The rotor of a stepper motor is built from six toothed packs, each at most 12.5 mm long, with ring magnets of 33 mm outside diameter between pairs of them. This part is the sheet that the packs are made of, up to 24 in each. One more sheet, a part of its own, ends each pack with holes in place of pegs, so that no pegs stand out of it. The motor makes 200 full steps a turn with two phases, holds 3 N m and turns at 1,000 rpm.

It runs in a 35 mm stator bore with an air gap of 0.07 mm. The shaft seat is 13.98 mm across, with one keyway 3 mm wide whose floor lies 6.1 mm from the axis. The packs on the magnets' south poles need their teeth half a pitch away from those on the north poles, on that same keyway. Packs must hold together until they are bonded to the shaft. Some 7,200,000 sheets a year are needed.

Two hundred steps with two phases means 50 teeth at 7.2°. Once ground, each is 2.88° wide, and 0.9 mm deep with flanks that widen toward the root. The roots lie at 33.04 mm, just outside the magnets. The finished rim is 34.86 mm, which gives the 0.07 mm gap and is ground true on the shaft. The sheet is stamped 0.2 mm larger, at 35.06 mm, with the teeth's flanks carried on outward. A sheet can sit 0.025 mm off centre on the shaft, and if it were stamped to the finished size, grinding it true would open the gap to 0.095 mm. The stock of 0.1 mm on the radius is four times that offset. The designer of the end sheet is asked for the same 35.06 mm rim, since it is ground along with the pack.

One stamping serves both magnetic poles. The key tongue stands a quarter pitch, 1.8°, off the teeth, so turning a pack over moves its teeth by 3.6°, half a pitch. A second die isn't needed.

The tongue is 2.96 mm wide and ends 0.05 mm above the keyway's floor. At 3 N m the keys together carry about 455 N on flanks 0.43 mm high and 75 mm long, roughly 14 MPa.

The sheet is 0.5 mm electrical steel, to limit eddy currents. Four half-sheared pegs, 2 mm across on an 11.5 mm radius, press into the next sheet and keep a pack together for bonding. The 14.03 mm bore leaves room for glue.

CAD program (CadQuery, mm):

```python
"""Rotor lamination."""

import math
import cadquery as cq

SHEET_T = 0.5
BORE_D = 35
AIR_GAP = 0.07
ROTOR_D = BORE_D - 2 * AIR_GAP  # as ground on the shaft
GRIND_STOCK = 0.2  # on the diameter; a sheet can sit 0.025 off centre
ROTOR_TEETH = 50
ROTOR_TOOTH_STEP = 360 / ROTOR_TEETH
TOOTH_ANGLE = 0.4 * ROTOR_TOOTH_STEP
TOOTH_DEPTH = 0.9
TOOTH_FLANK = 8  # the teeth widen toward their roots
PEG_D = 2  # half-sheared pegs interlock the sheets
PEG_H = 0.25
PEG_FIT = 0.02  # the pits and holes are this much tighter
ROTOR_PEG_R = 11.5
ROTOR_BORE = 14.03
KEY_W = 2.96
KEY_TIP = 6.15
KEY_OFFSET = ROTOR_TOOTH_STEP / 4  # a segment that is turned over stands half a tooth off
ROTOR_PEGS = [(ROTOR_PEG_R, 0), (0, ROTOR_PEG_R), (-ROTOR_PEG_R, 0), (0, -ROTOR_PEG_R)]


def tan(degrees):
    return math.tan(math.radians(degrees))


def polar(radius, degrees):
    return radius * math.cos(math.radians(degrees)), radius * math.sin(math.radians(degrees))


def tooth_gap(radius, step, way):
    """Corners of the gap between two teeth, on +x; way is 1 in a bore and -1 on a rim."""
    x, y = polar(radius, (step - TOOTH_ANGLE) / 2)
    floor = y - TOOTH_DEPTH * tan(TOOTH_FLANK)
    return [(x, -y), (x + way * TOOTH_DEPTH, -floor), (x + way * TOOTH_DEPTH, floor), (x, y)]


def rotor_blank():
    """Fifty teeth round a bore with a key tongue on +x, with stock on the rim."""
    _, *floor, (x, y) = tooth_gap(ROTOR_D / 2, ROTOR_TOOTH_STEP, -1)
    mouth = y + tan(TOOTH_FLANK)  # the flanks run on outward by 1, through the stock
    gap = (
        cq.Workplane("XY")
        .polyline([(x + 1, -mouth), *floor, (x + 1, mouth)])
        .close()
        .extrude(SHEET_T)
    )
    key = (
        cq.Workplane("XY")
        .box(KEY_W, KEY_W, SHEET_T, centered=(False, True, False))
        .edges("|Z")
        .fillet(SHEET_T / 2)
        .translate((KEY_TIP, 0, 0))
    )
    return (
        cq.Workplane("XY")
        .circle((ROTOR_D + GRIND_STOCK) / 2)
        .circle(ROTOR_BORE / 2)
        .extrude(SHEET_T)
        .polarArray(0, KEY_OFFSET, 360, ROTOR_TEETH)
        .eachpoint(gap, combine="cut")
        .union(key)
    )


pegs = cq.Workplane("XY").pushPoints(ROTOR_PEGS).circle(PEG_D / 2).extrude(SHEET_T + PEG_H)
pits = cq.Workplane("XY").pushPoints(ROTOR_PEGS).circle((PEG_D - PEG_FIT) / 2).extrude(PEG_H)

result = rotor_blank().union(pegs).cut(pits)
```
